- Lower half of a clamp that holds an 11 mm landing-gear tube under an aircraft's belly.
- The upper half is a metal block, 28 mm wide across the tube, bolted to the body. It has two M3 threads for this half, 18 mm apart, one each side of the tube, and its face stops 0.3 mm above the tube's centre.
- The tube must come out from below with a hex key, leaving the upper half in place.
- A hard landing on one foot pushes the tube up with 200 N, 180 mm beyond the upper half's outer end, and levers it down on this half. The threads lie 14 mm inside that end. A second clamp grips the tube 96 mm further in.
- The tube is thin-walled and must not turn or slide.
- Nothing limits the room below, but every gram flies.
- Made 200 at a time, once a year.

The landing bends the cap between its two screws, so the section under the groove matters: 12 mm along the tube and 5.5 deep. The far clamp's cap sees 200 × 180 / 110 = 330 N. As a point load, 330 × 18 / 4 over 60.5 mm³ gives 25 MPa, under a tenth of the yield of 6061-T6. The near cap could see 200 × 180 / 14 = 2,600 N if nothing gave. With only 2.5 mm under the groove, that would make 2,600 × 18 / 4 / 12.5 = 940 MPa, over three times the yield, and the cap would bend first and pass load to the far clamp. So 5.5 mm stays under the groove, which puts the cap's outer face 11 mm below the tube's centre. The same load then gives 2,600 × 18 / 4 / 60.5 = 193 MPa, 70% of the yield, for 2.6 g more a cap. M3 x 16 screws reach 4.7 mm into the upper half's threads. A drop test must still show whether it stays straight.

It is milled from flat bar: one half-round groove, two holes and a profile.

The groove has the tube's own 5.5 mm radius, so it supports the thin wall evenly. The cap's face stops 0.3 mm short of the tube's centre. With the upper half doing the same, 0.6 mm stays open and the screws grip the tube before the blocks touch.

Width matches the upper half at 28 mm. The holes are 3.4, so M3 screws pass freely from below.

The part in CadQuery (millimetres):

```python
"""Clamp cap, drawn upside down: the tube's centre line is the x axis, and z points down from it."""

import cadquery as cq

ARCH_D = 11
CLAMP_W, CLAMP_H, CLAMP_BOLTS, CLAMP_GAP = 28, 11, 18, 0.3  # the height leaves 5.5 under the groove
CLAMP_L = 12


def clamp_half(*rows):
    """Half of a clamp on the landing-gear tube, with a pair of holes for each (x, diameter)."""
    start, finish = rows[0][0] - CLAMP_L / 2, rows[-1][0] + CLAMP_L / 2
    half = (
        cq.Workplane("XY", origin=(0, 0, CLAMP_GAP))
        .center((start + finish) / 2, 0)
        .rect(finish - start, CLAMP_W)
        .extrude(CLAMP_H - CLAMP_GAP)
    )
    for x, d in rows:
        bolts = (
            cq.Workplane("XY")
            .pushPoints([(x, -CLAMP_BOLTS / 2), (x, CLAMP_BOLTS / 2)])
            .circle(d / 2)
            .extrude(CLAMP_H + 1)
        )
        half = half.cut(bolts)
    tube = cq.Workplane("YZ").circle(ARCH_D / 2).extrude(2 * CLAMP_L, both=True)
    return half.cut(tube)


result = clamp_half((0, 3.4))
```
